- Ties the tops of two slanting braces to the back of an upright aluminium mast.
- Datum: the middle of the mast's flat rear face, at the height of the braces' upper bolts.
- The mast's web is 3.5 mm thick there, and has four 6.6 mm holes at ±18 mm across and ±12 mm up. Screws can be reached from inside the mast only.
- One brace stands on each side. Its inner side lies 50 mm from the middle, and its M8 bolt runs crosswise, 10 mm behind the mast's face.
- Each brace is 32 mm thick and pulls or pushes with up to 1 kN, 11 degrees from upright.
- Building sites, dust and splashes; 150 a year.

Four M6 screws from inside the mast and one M8 bolt into each end: everything that holds this piece ends in a thread, so it is a solid block. Milled 6061 suits 150 a year and is light at the top of a robot.

It is 100 mm long, so that its ends are the braces' seats. Its depth of 22 mm leaves 6 mm of metal between the M8 threads and the mast, and 8 mm behind them. The height of 40 mm puts 8 mm beyond the centres of the M6 screws.

Aluminium threads need length. The M8 ones are 20 mm deep, and a 50 mm bolt through the brace uses 18. The M6 ones are 14 mm deep. They sit at ±18 mm and the M8 drillings end at 26, so the two don't meet. Two braces at 1 kN put about 0.5 kN of shear on each M6 screw.

The part in CadQuery (millimetres):

```python
"""Brace block. The origin is on the M8 bolts' axis, 10 mm behind the mast's rear face (x = -10); x points away from the mast, and z up."""

import math
import cadquery as cq

PITCH = {3: 0.5, 4: 0.7, 5: 0.8, 6: 1, 8: 1.25, 10: 1.5, 12: 1.75}
FIXED_X = 168
FIXED_D = 60
BRACE_D = 32
BRACE_Y = 66
BRACE_TOP = (208, 1645)
BRACE_BLOCK_SCREWS = [(y, z) for y in (-18, 18) for z in (-12, 12)]


def tapped(size, face, depth, at):
    """Blind threads, with the tap drill three pitches deeper; depth is signed."""
    drill_d = round(size - PITCH[size], 1)
    drill_depth = depth + math.copysign(3 * PITCH[size], depth)
    threads = face.pushPoints(at).circle(size / 2).extrude(depth)
    drills = face.pushPoints(at).circle(drill_d / 2).extrude(drill_depth)
    return threads.union(drills)


def make_brace_block():
    depth, half = BRACE_TOP[0] - FIXED_X - FIXED_D / 2, BRACE_Y - BRACE_D / 2
    rear = cq.Workplane("YZ", origin=(-depth, 0, 0))
    body = rear.rect(2 * half, 40).extrude(depth + 12).edges("|X").fillet(3)
    body = body.cut(tapped(6, rear, 14, BRACE_BLOCK_SCREWS))
    for way in (-1, 1):
        # The XZ workplane's normal is -y, so a positive depth runs towards -y.
        end = cq.Workplane("XZ", origin=(0, way * half, 0))
        body = body.cut(tapped(8, end, way * 20, [(0, 0)]))
    return body


result = make_brace_block()
```
